- Inside a street sweeper's suction mouth, it leads air and litter from the full width to the suction neck as the machine moves forward.
- Datum: x forward, y = 0 the middle, z = 0 the road.
- Mouth: roof underside at z = 98, side walls' inner faces at y = ±214, front edge at x = 775, rear edge at x = 590.
- Neck: centred at x = 700, y = 0, with a rubber sleeve 106 mm across.
- Rubber strips, 3 mm thick with a 3 mm clamping strap, seal it to the road. They need M5 screws at z = 60, with heads 2.75 mm high.
- Cans and stones strike it. Always wet, with grit and winter salt.
- 200 a year.

Litter must slide toward the neck, so a V open to the front suits better than a straight rear wall, against which it would pile up. One strip of sheet with one bend makes it.

The material is stainless 304, 2 mm, laser-cut: paint would not last under grit. The apex lies at x = 622 and the wings' front faces end at x = 765, y = ±210. The sheet's thickness lies behind them, so its rear corners come to 2.9 mm from the side walls. Each wing then passes 64 mm from the neck's centre. With strip, strap and screw heads on its front, it still clears the rubber sleeve.

It reaches from z = 98, where its upper edge is welded to the roof, down to z = 50. Below that only rubber meets the road, so a stone bends the strip and not the steel.

Each wing has three 7 mm holes for M5 rivet nuts, 32, 127 and 222 mm from the apex. Hands change the strips at the lower edge, where sheet left sharp from the laser would cut fingers. So that edge has a 0.3 mm break on both sides and at its ends, made on the cut blank before it is bent.

The part in build123d (millimetres):

```python
"""Mouth vane. A V that gathers air and litter under the neck."""

import math
from build123d import *

EDGE_BREAK = 0.3  # on cut sheet that a hand meets
RIVET_NUT = {5: (7, 10), 6: (9, 12)}  # hole and length as set, for threads in walls of 3 and under
NUT_HOLE = {d: size[0] for d, size in RIVET_NUT.items()}
MOUTH_X = (590, 775)
MOUTH_TOP = 100
MOUTH_LIP = 50
MOUTH_T = 2
VANE_APEX_X = 622
VANE_END_Y = 210
VANE_SCREWS = (32, 127, 222)
REAR_FLAP_Z = 60
Z = Vector(0, 0, 1)
SIDES = (-1, 1)  # right, left


def outline(corners):
    """A flat face through corners (x, y) or (x, y, radius)."""
    points, runs = [Vector(c[0], c[1]) for c in corners], []
    for k, (corner, p) in enumerate(zip(corners, points)):
        if len(corner) < 3:
            runs.append([p])
            continue
        a, b = (points[k - 1] - p).normalized(), (points[(k + 1) % len(points)] - p).normalized()
        half = math.acos(a.dot(b)) / 2
        leg = corner[2] / math.tan(half)
        runs.append([p + a * leg, p + (a + b).normalized() * (corner[2] / math.sin(half) - corner[2]), p + b * leg])
    edges = []
    for run, following in zip(runs, runs[1:] + runs[:1]):
        if len(run) == 3:
            edges.append(Edge.make_three_point_arc(*run))
        if (following[0] - run[-1]).length > 1e-6:
            edges.append(Edge.make_line(run[-1], following[0]))
    face = Face(Wire(edges))
    return face if face.normal_at().Z > 0 else -face


def pad(face, start, end, plane=Plane.XY, mode=Mode.ADD):
    """Extrudes a sketch face between two heights over a plane."""
    extrude(plane.offset(start) * face, end - start, dir=plane.z_dir, mode=mode)


def drill(d, depth, spots, way=-Z):
    """Holes from each spot along way."""
    add([Solid.make_cylinder(d / 2, depth, Plane(Vector(at), z_dir=way)) for at in spots], mode=Mode.SUBTRACT)


def bent(path, t, radius):
    """The section of a sheet that follows a path, with its thickness to the left. A corner may bring its own inner radius."""
    points = [Vector(p[0], p[1]) for p in path]
    ways, near, far = [(b - a).normalized() for a, b in zip(points, points[1:])], [], []
    for k, p in enumerate(points):
        a, b, r = ways[max(k - 1, 0)], ways[min(k, len(ways) - 1)], path[k][2] if len(path[k]) > 2 else radius
        q, turn = p + Z.cross(a + b) * (t / (1 + a.dot(b))), a.cross(b).Z
        near.append((p.X, p.Y, r + t * (turn > 0)) if turn else (p.X, p.Y))
        far.append((q.X, q.Y, r + t * (turn < 0)) if turn else (q.X, q.Y))
    return outline(near + far[::-1])


def vane_face(side):
    """One wing of the vane, from the apex: X runs along it and Z stands square to its front, with Y up or down as the side has it."""
    run = Vector(MOUTH_X[1] - 10 - VANE_APEX_X, side * VANE_END_Y).normalized()
    return Plane((VANE_APEX_X, 0, REAR_FLAP_Z), x_dir=run, z_dir=side * run.cross(Z))


x = MOUTH_X[1] - 10
with BuildPart() as vane:
    pad(bent([(x, -VANE_END_Y), (VANE_APEX_X, 0), (x, VANE_END_Y)], MOUTH_T, MOUTH_T), MOUTH_TOP - MOUTH_LIP, MOUTH_TOP - MOUTH_T)
    chamfer(vane.faces().sort_by(Axis.Z)[0].edges(), EDGE_BREAK)  # hands change the strips at the lower edge
    for face in map(vane_face, SIDES):
        drill(NUT_HOLE[5], MOUTH_T, [face.from_local_coords((s, 0)) for s in VANE_SCREWS], -face.z_dir)

result = vane.part
```
